Design the hollow output shaft of a vacuum rotary drive. Take the chamber flange's face as zero, rearward positive.

A platen seats at -9. It has a 50.5 recess for a spigot up to 1.5 high, and six M3 screws on a 57.5 circle; this end must pass a 63.6 gasket bore. Bearings of 55 bore sit at 4 to 22 (a pair) and 117 to 124. Between them lies a driving carrier of 55.03 bore, located by two opposite 3 mm spring pins at 25. An M55 x 1 nut at 124 to 131 clamps all of these forward with about 5 kN. The front inner ring is about 60 across its shoulder.

Leads need 43 clear through the middle. The platen seat sees 8.3 kN sideways at standstill, and the pins bring 10 Nm. The shaft lives at 1e-10 mbar and bakes at 250 °C; the bearing rings are 440C. We need 150 a year.

Heavy 316L tube, turned, ground and electropolished, suits the vacuum and wastes little metal. The bore is 48.5, which leaves the 50.45 spigot a wall of 0.98.

In the bake 316L outgrows a 440C ring by about 55 x 6e-6 x 230 = 0.08 mm, so the journals are 54.98, not a press fit. A 58 shoulder takes the clamp force on the inner ring alone.

The plate is 62.5 across and 7 thick, with M3 threads right through, so no gas is trapped. Behind it a 4 mm long neck of 53.5 gives the tap room. It sees 8,300 / 400 = 21 MPa of mean shear.

Between the bearings the shaft is relieved to 53.5, so the carrier slides easily and only short journals need grinding. Bending is worst where this relief begins: the rear bearing's 1,700 N x 90.5 mm / 4,880 mm³ = 32 MPa. A groove at the start of the nut's thread gives it run-out.

The model, in CadQuery:

```python
"""Shaft."""

import cadquery as cq

EDGE = 0.3  # broken edges
SNUG = 0.02
M3, M55 = 3, 55
PITCH = {M3: 0.5, M55: 1}
SHAFT_D = 55
REAR_BEARING_W = 7
FRONT_BEARING_AT, REAR_BEARING_AT = 4, 117
BORE, SPIGOT_D, SPIGOT_L = 48.5, 50.45, 1.5
PLATE_AT, PLATE_D, PLATE_T, LOAD_HOLES, LOAD_PCD = -9, 62.5, 7, 6, 57.5
UNDERCUT_D, SHOULDER_D, SHOULDER_AT, WAIST = 53.5, 58, 2, (28, 112)
NUT_AT = REAR_BEARING_AT + REAR_BEARING_W
NUT_T = 7
RUN_OUT, SHAFT_END_AT = (NUT_AT - 0.5, NUT_AT + 1.5), NUT_AT + NUT_T
PIN_AT = 25
PIN_D = 3


def turned(points):
    """A turned piece, from the (diameter, z) corners of its half section."""
    half = cq.Workplane("XZ").polyline([(d / 2, z) for d, z in points]).close()
    return half.revolve(360, (0, 0, 0), (0, 1, 0))


def ring(bore, d, z0, z1):
    return turned([(bore, z0), (d, z0), (d, z1), (bore, z1)])


def is_broken(edge):
    """The rims of the plate and the bore, and the spigot's outer end."""
    on_rim = any(abs(2 * edge.radius() - d) < 0.01 for d in (PLATE_D, BORE))
    return on_rim or edge.Center().z < PLATE_AT - SPIGOT_L / 2


journal_d, plate_back = SHAFT_D - SNUG, PLATE_AT + PLATE_T

shaft = turned([
    (BORE, PLATE_AT - SPIGOT_L), (SPIGOT_D, PLATE_AT - SPIGOT_L), (SPIGOT_D, PLATE_AT),
    (PLATE_D, PLATE_AT), (PLATE_D, plate_back), (UNDERCUT_D, plate_back), (UNDERCUT_D, SHOULDER_AT),
    (SHOULDER_D, SHOULDER_AT), (SHOULDER_D, FRONT_BEARING_AT), (journal_d, FRONT_BEARING_AT),
    (journal_d, WAIST[0]), (UNDERCUT_D, WAIST[0] + 2), (UNDERCUT_D, WAIST[1] - 2), (journal_d, WAIST[1]),
    (journal_d, SHAFT_END_AT - PITCH[M55]), (UNDERCUT_D, SHAFT_END_AT), (BORE, SHAFT_END_AT)])
shaft = shaft.edges("%CIRCLE").filter(is_broken).chamfer(EDGE)
shaft = shaft.cut(ring(UNDERCUT_D, SHOULDER_D, *RUN_OUT))

load_holes = (
    cq.Workplane("XY", origin=(0, 0, PLATE_AT))
    .polarArray(LOAD_PCD / 2, 0, 360, LOAD_HOLES)
    .circle(M3 / 2)
    .extrude(PLATE_T)
)
pin_holes = (
    cq.Workplane("YZ", origin=(0, 0, PIN_AT))
    .circle(PIN_D / 2)
    .extrude(SHAFT_D, both=True)
)

result = shaft.cut(load_holes).cut(pin_holes)
```
